Two thin struts brace a model helicopter's tail boom from below. They need an anchor on the boom.

- Boom: 22 mm aluminium tube with a 0.8 mm wall and a belt inside. It may not be drilled. Its axis is the datum.
- Each strut ends in a flat eye, 2 mm thick, with a 3.2 mm hole. The eyes hang upright either side of the boom's middle plane, inner faces 10 mm apart, holes 16.5 mm below the axis.
- One strut pulls while the other pushes, with up to about 170 N each.
- A 3 mm control rod runs along the boom 24 mm below its axis and must stay free.
- The anchor's place along the boom is set during assembly.
- Outdoor use; 300 a year.

Since the boom can't be drilled, the anchor grips it. It is a ring of 26.6 mm outside and 7 mm width, slit through a lug underneath.

The struts' bolt is also the clamping bolt. One M3 screw passes through eye, lug and eye, draws the 2 mm slit a little narrower and holds both struts. The slit must stay open: pulled shut, it would take 2/π = 0.6 mm off the bore and crush the boom. With the nut slack, the ring slides along the boom to its place.

The lug is 10 mm wide to fill the gap between the eyes. It ends 20 mm below the boom's axis, which leaves 2.5 mm above the control rod. A strut's 170 N puts 170/5 = 34 MPa of shear on the bolt.

The wall of 2.3 mm bends enough to close on a thin tube without a hinge. I mill it from 6061 plate: outline, bore and slit from one side, then the cross hole. Radii of 1.6 mm join lug and ring.

CAD program (build123d, mm):

```python
"""Strut collar."""

from build123d import *

X = Vector(1, 0, 0)
Z = Vector(0, 0, 1)
BASE = (Align.CENTER, Align.CENTER, Align.MIN)
CLEAR = {2: 2.1, 2.5: 2.7, 3: 3.2, 4: 4.3}
slit = 2
boom_d = 22
strut_collar_t = 7
strut_lug = 5
strut_bolt = 16.5


def at(point, way=Z, x=None):
    """A place whose z axis points along way."""
    return Plane(Vector(point), x_dir=x, z_dir=way).location


def outline(corners):
    """A face through corners (x, y); a third number rounds that corner, or chamfers it if it is negative."""
    with BuildSketch() as sketch:
        Polygon(*[c[:2] for c in corners], align=None)
        for x, y, size in (c for c in corners if len(c) > 2):
            corner = sketch.vertices().sort_by_distance((x, y, 0))[0]
            if size > 0:
                fillet(corner, size)
            else:
                chamfer(corner, -size)
    return sketch.sketch


def blend(sketch, d, radius=1.6):
    """Rounds the inside corners in which arms and lugs leave a circle about the origin."""
    fillet([v for v in sketch.vertices() if abs(v.center().length - d / 2) < 0.001 and abs(v.Y) > 0.001], radius)


def hole(point, way, d, depth, mouth=0.0):
    with Locations(at(point, way)):
        Cylinder(d / 2, depth, align=BASE, mode=Mode.SUBTRACT)
        if mouth:
            Cone(d / 2 + mouth, d / 2, mouth, align=BASE, mode=Mode.SUBTRACT)


def slit_ring(ring_r, lug, bolt, thick, wings=None):
    """A ring round the boom, slit through a lug underneath."""
    with BuildSketch() as sketch:
        Circle(ring_r)
        add(outline([(-lug, 0), (-lug, -bolt - 3.5, 1), (lug, -bolt - 3.5, 1), (lug, 0)]))
        if wings:
            Rectangle(*wings)
        blend(sketch, 2 * ring_r)
        Rectangle(slit, 2 * bolt, align=(Align.CENTER, Align.MAX), mode=Mode.SUBTRACT)
    extrude(sketch.sketch, thick / 2, both=True)
    hole((0, 0, thick / 2), -Z, boom_d, thick, 0.5)


with BuildPart() as part:
    slit_ring(13.3, strut_lug, strut_bolt, strut_collar_t)
    hole((strut_lug, -strut_bolt, 0), -X, CLEAR[3], 2 * strut_lug)

result = part.part
```
